An LED strip lamp on the flat side panel of an outdoor robot needs a mount that frames it and covers the place where its lead comes out. The lamp's flat base is 184 × 22 mm with clearance holes for M4 at 86 mm either side of its centre, in line with threads in the panel; its 4 mm lead comes through the panel at that same centre, in a grommet 14 mm across that stands 2 mm proud. A hatch begins 38 mm below the centre and screw heads 39 mm above it, branches and walls brush along the side, and 50 are needed each year.

The lamp can't lie straight on the panel, because the grommet stands proud in the middle. The bezel is therefore a solid pad 8 mm thick with a 16 mm hole at its centre, which clears the 14 mm grommet and gives the lead some room behind the lamp.

It measures 200 × 46 mm at the panel and 194 × 40 mm at the lamp. That leaves a rim all round the lamp's base, and keeps 15 mm from the hatch and 16 mm from the screw heads. The sides lean in and the corners are cut, so branches slide off.

Two 4.5 mm holes let the lamp's own screws pass through into the panel, so the bezel needs no fixings of its own.

At 50 a year a mould would not pay. Printed nylon is tough, needs no paint, and comes out of the powder with its sloping sides.

The part in CadQuery (millimetres):

```python
"""Strip bezel."""

import cadquery as cq

CLEAR = {3: 3.4, 4: 4.5, 5: 5.5, 6: 6.6, 8: 9, 10: 11}  # clearance holes
GROMMET_D = 10
STRIP_SCREW = 86
STRIP_T = 8


def flipped(points):
    return [(-x, y) for x, y in reversed(points)]


def both(points):
    return points + flipped(points)


def octagon(width, height, cut):
    w, h = width / 2, height / 2
    return both([(w - cut, h), (w, h - cut), (w, cut - h), (w - cut, -h)])


result = (
    cq.Workplane("XY")
    .polyline(octagon(200, 46, 4))
    .close()
    .workplane(offset=STRIP_T)
    .polyline(octagon(194, 40, 4))
    .close()
    .loft(ruled=True)
    .faces(">Z")
    .workplane(origin=(0, 0, STRIP_T))
    .pushPoints(both([(STRIP_SCREW, 0)]))
    .hole(CLEAR[4])
    .pushPoints([(0, 0)])
    .hole(GROMMET_D + 6)
)
```
